Speech from a small loudspeaker in a robot's head turns thin, and leaks into the microphones, unless the speaker's back is closed off. This part closes it.

- The speaker has a 40 mm square plate with four 3.2 mm holes at 33 mm pitch. Screws 2.9 mm thick, heads 5.5 mm, go through part and plate into the head's front.
- Behind the plate its basket is 35.8 mm in diameter, and its magnet reaches 18 mm back. Two solder tags on one side, 8 to 10 mm behind the plate, reach 18.2 mm from the middle.
- Two thin wires, 1.2 mm each, must come out at the back.
- Room round the speaker's centre: 56 mm square at its plate, narrowing to a 54 mm circle 40 mm behind it.
- As much air as the screws allow.
- 2,000 a year, indoors.

A round cup on a square flange closes the speaker with one moulding. The flange is 42 mm square and 2 mm thick, and it clamps the speaker's plate under the same four screws, so nothing else is needed to hold either.

The screws set the cup's width. Their centres lie 23.3 mm from the middle, and their heads reach in to 20.6 mm. With a radius of 20.2 mm the cup clears them by 0.4. Inside, 18.6 mm leaves 0.7 round the basket, but only 0.2 at the solder tags, on whose side the wires' hole lies. Cup and speaker can shift by 0.35 on the screws, so the cup is held clear of the tags while these are tightened.

The cup is 35 mm deep, so 15 mm of air stays behind the magnet. Its inside holds about π × 1.83² × 3.34 = 35 cm³, less the speaker itself. The screws limit only the width, so the air has to come from the depth: a cup 28 mm deep would hold only π × 1.83² × 2.64 = 28 cm³, and 12 mm of the room's depth would lie unused. This one leaves 5 mm for the wires to turn in.

ABS with 1.6 mm walls is stiff enough for a cup this small. The sides taper by 0.5 mm over their length, and the bottom edge is rounded, so it leaves the mould easily. One 3.2 mm hole in the bottom passes both wires. They fill only 2.3 of its 8.0 mm², and the rest would let sound out at the back, so a drop of hot-melt glue closes it round the wires once they are through.

The model, in FreeCAD:

```python
"""Speaker box."""

import FreeCAD as App
import Part
from FreeCAD import Vector

SPEAKER_PITCH = 33

BOX_FLANGE, BOX_DEPTH, BOX_R, BOX_WALL = 2, 35, 20.2, 1.6

flange = Part.makeBox(42, 42, BOX_FLANGE, Vector(-21, -21, 0))
flange = flange.makeFillet(4, [e for e in flange.Edges if e.BoundBox.ZLength > BOX_FLANGE / 2])
for x in (-SPEAKER_PITCH / 2, SPEAKER_PITCH / 2):
    for y in (-SPEAKER_PITCH / 2, SPEAKER_PITCH / 2):
        flange = flange.cut(Part.makeCylinder(1.65, BOX_FLANGE + 2, Vector(x, y, -1)))

outer = Part.makeCone(BOX_R, BOX_R - 0.5, BOX_DEPTH)
outer = outer.makeFillet(3, [e for e in outer.Edges if e.CenterOfMass.z > BOX_DEPTH - 0.01])

inner_depth = BOX_DEPTH - BOX_WALL
inner = Part.makeCone(BOX_R - BOX_WALL, BOX_R - BOX_WALL - 0.5, inner_depth)
inner = inner.makeFillet(3 - BOX_WALL, [e for e in inner.Edges if e.CenterOfMass.z > inner_depth - 0.01])

cup = flange.fuse(outer).removeSplitter().cut(inner)
# for the lead, and closed round it with hot-melt glue
cup = cup.cut(Part.makeCylinder(1.6, 6, Vector(0, 13, BOX_DEPTH - 3)))

result = cup.removeSplitter()
Part.show(result)
```
